Two fingers close round a ripe strawberry and hold it while its stem is bent. Each has two of these parts side by side, and only they should touch the fruit.

In mm, from the line midway between the fingers (x) and up along them (z), with the fingers partly open:
- Finger's inner face: 20 mm wide, an arc through (14, 39), (21, 62) and (16, 89).
- Berries: 20 to 45 mm across, up to 0.1 kg, held with their middle near z = 65.
- Grip: about 2 N a finger, with no bruises.
- At least 22 mm must stay free between opposite faces in this position.
- Food contact, damp, wiped clean daily; cheap to replace.
- 80 a year.

The berry wants a soft surface that gives way at 2 N. I choose closed-cell silicone sponge of food grade: it doesn't soak up juice, and its moulded skin wipes clean.

The pad is cut by laser from 6 mm sheet, standing on edge. Its profile then lies in the sheet, and any curve costs the same. But the berry then meets a cut face, whose opened cells hold juice and don't wipe clean. As drawn, the pad misses that need: before it is used, its cut front and sloping ends must be sealed with a skin of food-grade silicone, about 0.2 mm thick, which still leaves 24.6 mm between opposite faces. The back follows the finger's arc, so it can be glued along its whole length.

The front runs from z = 48 to 82 and is hollowed by 1 mm, which keeps a berry from slipping up or down. It leaves 25 mm between opposite faces at its ends. In the middle there are 7.5 mm of foam to give way. Both ends slope back to the finger, so no loose corner catches a berry.

Two 6 mm pads at the edges of a 20 mm finger leave 8 mm between them, and a round berry settles in that gap.

CAD program (build123d, mm):

```python
"""Finger pad."""

from functools import cache
from build123d import *

FINGER_INNER = [(14, 39), (21, 62), (16, 89)]
PAD_FACE, PAD_T = [(12.5, 48), (13.5, 64), (12.5, 82)], 6  # two soft rails on each finger cradle the berry


@cache
def make_finger_pad():
    with BuildPart() as pad:
        with BuildSketch(Plane.XZ):
            with BuildLine():
                ThreePointArc(*FINGER_INNER)
                Line(FINGER_INNER[2], PAD_FACE[2])
                ThreePointArc(*PAD_FACE[::-1])
                Line(PAD_FACE[0], FINGER_INNER[0])
            make_face()
        extrude(amount=PAD_T / 2, both=True)
    return pad.part


result = make_finger_pad()
```
